The trigger of a hand-held surgical instrument turns a finger pull into a push on a rod. Measured from its pivot axis, with x toward the hand and y up, the rod's axis lies at y = 11 mm. The rod end has a neck 1.8 mm across and 4.7 mm long between 5.3 mm shoulders, centred at x = -2 mm at rest; it must move 3.6 mm forward in 18° and may spin. The handle is 7.8 mm thick, with a 4.4 mm slot whose roof is at y = 13.3 mm. Its cheeks are rounded at 5 mm about the pivot, with a level land in front at y = -1.5 mm and a flat land behind, tangent to that round and rising 11° rearward, which must stop the trigger at 22°. The pivot screw has an M3.5 × 0.35 thread that stays fast in the trigger. Gloved fingers pull up to 150 N about 66 mm below the pivot. Steam at 134 °C; 1,500 a year.

A long curved lever with a closed finger loop suits investment casting. I use 420 stainless, hardened after machining. The body is 7.8 mm thick like the handle, with 0.7 mm rounded edges for the glove.

At the top it is milled to a 4.2 mm tongue, 0.1 mm clear of the slot on each side. The tongue ends in a round fork of 4.5 mm, centred 12 mm above the pivot. Being round, it rolls and slides in the 4.7 mm neck as it swings. Its centre stays within about 1 mm of the rod's axis. A 2.2 mm slit straddles the neck and lets the rod spin.

The loop opens about 65 × 29 mm. Its rear bar is 2 mm by 7.8 mm and hangs from its upper end, as the thin front bow only steadies the lower one. Even with no help from the bow, 150 N acting 19.2 mm below the bar's upper end gives 150 × 19.2 / 4.9 ≈ 590 MPa, under half the yield strength of hardened 420. The heel has a land at the opposite 11° slope, so it meets the handle's land flat at 22°.

The model, in CadQuery:

```python
"""Trigger."""

from math import cos, radians, sin, sqrt
import cadquery as cq

THICK = 7.8
ROUND = 0.7
FRONT_X = -7
CHEEK_R, CHEEK_GAP, HORN_Y, NOTCH_X, JOINT_R = 5, 0.15, -1.5, 6.3, 1.05  # round corners of the joint
SWING = 22
TONGUE_T = 4.2
PIVOT_M = 3.5
FORK_AT, FORK_D, FORK_TOP, FORK_WAIST, SLIT_W, SLIT_FLOOR = (-2, 12), 4.5, 13, 3, 2.2, 9.8  # round fork astride the rod end's neck
HORN, SCALLOP, CUSP, NAPE, NAPE_END, NAPE_R = (FRONT_X, -0.5), (-4.9, -10), (-9.9, -20), (-8.8, -27), (-17, -33.5), 6
KNUCKLE, BEND_Y, BEND_R, CORNER_R = (4.9, -0.6), -33.3, 25, 1.5
LOOP_AT, LOOP_R, LOOP_BACK, LOOP_ENDS, LOOP_WALL = (14.6, -66), 52, -8.5, (12, 11), 2


def near(wire, *points):
    return [min(wire.Vertices(), key=lambda v: (v.Center() - cq.Vector(*p)).Length) for p in points]


def turn(x, y, angle):
    a = radians(angle)
    return (x * cos(a) - y * sin(a), x * sin(a) + y * cos(a))


def prism(wire):
    return cq.Workplane(obj=wire).toPending().extrude(THICK)


def joint_line(gap, angle):
    """The seam between cheek and trigger: along the land that stops the horn, round the pivot, and along the land that stops the heel."""
    r, y = CHEEK_R + gap, HORN_Y - gap
    return [(FRONT_X - 3, y), (-sqrt(r * r - y * y), y), turn(0, -r, -45), turn(sqrt(r * r - CHEEK_R**2), -CHEEK_R, angle), turn(NOTCH_X - CHEEK_R * sin(radians(angle)), -CHEEK_R, angle)]


def joint_side(gap, angle, reach):
    """What lies beyond the seam, as far as y = reach."""
    front, horn, middle, land, back = joint_line(gap, angle)
    side = (
        cq.Workplane()
        .moveTo(*horn)
        .threePointArc(middle, land)
        .lineTo(*back)
        .lineTo(back[0], reach)
        .lineTo(front[0], reach)
        .lineTo(*front)
        .close()
        .val()
    )
    return prism(side.fillet2D(JOINT_R, near(side, horn, back)))


def loop(wall):
    """Where the loop's straight back, its two round ends and its big arc meet, from the top end round to the bottom one."""
    x, r = LOOP_BACK + wall, LOOP_R + wall
    ends, tangents = [], []
    for side, end_r in zip((1, -1), LOOP_ENDS):
        reach = r - end_r - wall
        dx = x - end_r - wall - LOOP_AT[0]
        dy = side * sqrt(reach**2 - dx**2)
        ends.append((x, LOOP_AT[1] + dy))
        tangents.append((LOOP_AT[0] + dx * r / reach, LOOP_AT[1] + dy * r / reach))
    return ends[0], tangents[0], tangents[1], ends[1]


def nape_round(loop_top):
    """Ends of the round between the nape and the top of the loop."""
    arc = cq.Edge.makeThreePointArc(cq.Vector(*CUSP), cq.Vector(*NAPE), cq.Vector(*NAPE_END))
    nape, nape_r = arc.arcCenter(), arc.radius()
    end_r = LOOP_ENDS[0] + LOOP_WALL
    end = cq.Vector(loop_top[0] - end_r, loop_top[1])
    from_end, from_nape = end_r + NAPE_R, nape_r - NAPE_R
    gap = nape - end
    along = (gap.Length**2 + from_end**2 - from_nape**2) / (2 * gap.Length)
    aside = sqrt(from_end**2 - along**2)
    u = gap.normalized()
    center = end + u * along + cq.Vector(u.y, -u.x) * aside
    return nape + (center - nape) * (nape_r / from_nape), end + (center - end) * (end_r / from_end)


def trigger_casting():
    back, r = LOOP_BACK + LOOP_WALL, FORK_D / 2
    bend = (back, BEND_Y)
    fork = [turn(r, -FORK_WAIST, -SWING), turn(r, 0, -SWING), (0, r), (-r, 0), (-r, -FORK_WAIST - 1)]  # its back stands upright at full stroke
    waist, rear, top, front, chest = [(FORK_AT[0] + x, FORK_AT[1] + y) for x, y in fork]
    loop_top, upper, lower, loop_bottom = loop(LOOP_WALL)
    nape_end, loop_start = nape_round(loop_top)
    side = (
        cq.Workplane()
        .moveTo(*bend)
        .lineTo(*KNUCKLE)
        .lineTo(*waist)
        .lineTo(*rear)
        .threePointArc(top, front)
        .lineTo(*chest)
        .lineTo(*HORN)
        .threePointArc(SCALLOP, CUSP)
        .threePointArc(NAPE, nape_end)
        .tangentArcPoint(loop_start, relative=False)
        .tangentArcPoint(upper, relative=False)
        .tangentArcPoint(lower, relative=False)
        .tangentArcPoint(loop_bottom, relative=False)
        .close()
        .val()
    )
    side = side.fillet2D(BEND_R, near(side, bend))
    side = side.fillet2D(CORNER_R, near(side, CUSP, HORN, KNUCKLE, waist, chest))

    loop_top, upper, lower, loop_bottom = loop(0)
    opening = (
        cq.Workplane()
        .moveTo(*loop_bottom)
        .lineTo(*loop_top)
        .tangentArcPoint(upper, relative=False)
        .tangentArcPoint(lower, relative=False)
        .tangentArcPoint(loop_bottom, relative=False)
        .close()
        .val()
    )
    above_fork = cq.Workplane(origin=(FORK_AT[0], FORK_TOP, 0)).box(2 * FORK_D, FORK_D, 3 * THICK, centered=(True, False, True))
    return (
        prism(side)
        .cut(prism(opening))
        .translate((0, 0, -THICK / 2))
        .cut(above_fork)
        .faces("|Z")
        .edges()
        .fillet(ROUND)
    )


trigger = trigger_casting()
cheek = joint_side(CHEEK_GAP, -SWING / 2, FORK_TOP + 2)
for z in (TONGUE_T / 2, -TONGUE_T / 2 - THICK):
    trigger = trigger.cut(cheek.translate((0, 0, z)))
trigger = trigger.cut(cq.Workplane().cylinder(2 * THICK, PIVOT_M / 2))
slit = cq.Workplane(origin=(FORK_AT[0], SLIT_FLOOR, 0)).box(2 * FORK_D, FORK_D, SLIT_W, centered=(True, False, True))
trigger = trigger.cut(slit)

result = trigger
```
